Four of the legs under a robot track end in an open tube, beside the joint between two frame modules. Chips and coolant would collect inside, so the opening has to be closed for good.

- Leg: mild steel tube, 80 mm square outside, 4 mm wall, outer corner radius 8 mm, cut square
- The closure must stay within the leg's 80 mm outline and rise no more than 10 mm above it
- It carries no machine load, but a fitter may step on it
- It is painted together with the frame, so paint must be able to cover the joint
- 240 a year

A flat plate on the end of the tube is enough. I make it 78 square, 1 mm inside the leg's outline all round. That small step gives the weld a corner to lie in, so the bead needn't stand out past the leg, and it still leaves 3 mm of the 4 mm wall under the plate's edge.

The corner radius is 7, which follows the tube's 8 at the same 1 mm distance, so the step stays even round the corners.

The plate is 3 thick S235, close to the tube's wall, so both sides of the seam heat alike. It bears a boot over the 72 mm opening. Laser cutting gives the rounded outline directly, with no bends or holes. A continuous weld closes the tube, and the paint runs over it.

The part in FreeCAD (millimetres):

```python
"""Post cap."""

import FreeCAD as App
import Part
from FreeCAD import Vector

TUBE = 80
TUBE_R = 8
POST_CAP_T = 3

side = TUBE - 2
cap = Part.makeBox(side, side, POST_CAP_T, Vector(-side / 2, -side / 2, 0))
corners = [e for e in cap.Edges if abs(e.CenterOfMass.z - POST_CAP_T / 2) < 0.001]
cap = cap.makeFillet(TUBE_R - 1, corners)

result = cap
Part.show(result)
```
